- Closes a switch: it is carried by a rubber key and bridges interleaved copper fingers on a circuit board.
- The key's silicone stem is 4.5 mm across. Its end stands 1.2 mm above the board at rest.
- The contact must close after 0.6 to 0.8 mm of travel and stay under 200 ohm across the fingers.
- It must bond to the stem while the stem's rubber cures.
- Pressed with up to 5 N, at -30 to +60 °C.
- Three to a fob, so 1,500,000 a year.

Carbon-filled silicone conducts, gives a little on the copper, and bonds to the silicone stem as that cures. Metal would need a primer or a mechanical hold.

The travel settles the thickness: 1.2 mm less 0.5 mm leaves 0.7 mm, in the middle of the range. The disc is 4 mm across, which leaves a 0.25 mm border of stem all round.

It has no top, bottom or direction, so it can be laid in the keypad's mould any way up. At 1.5 million a year, I punch it from cured sheet of that thickness. The resistance is to be measured on the finished switch.

The part in CadQuery (millimetres):

```python
"""Contact pill."""

import cadquery as cq

PILL_D = 4
PILL_T = 0.5

result = cq.Workplane("XY").circle(PILL_D / 2).extrude(PILL_T)
```
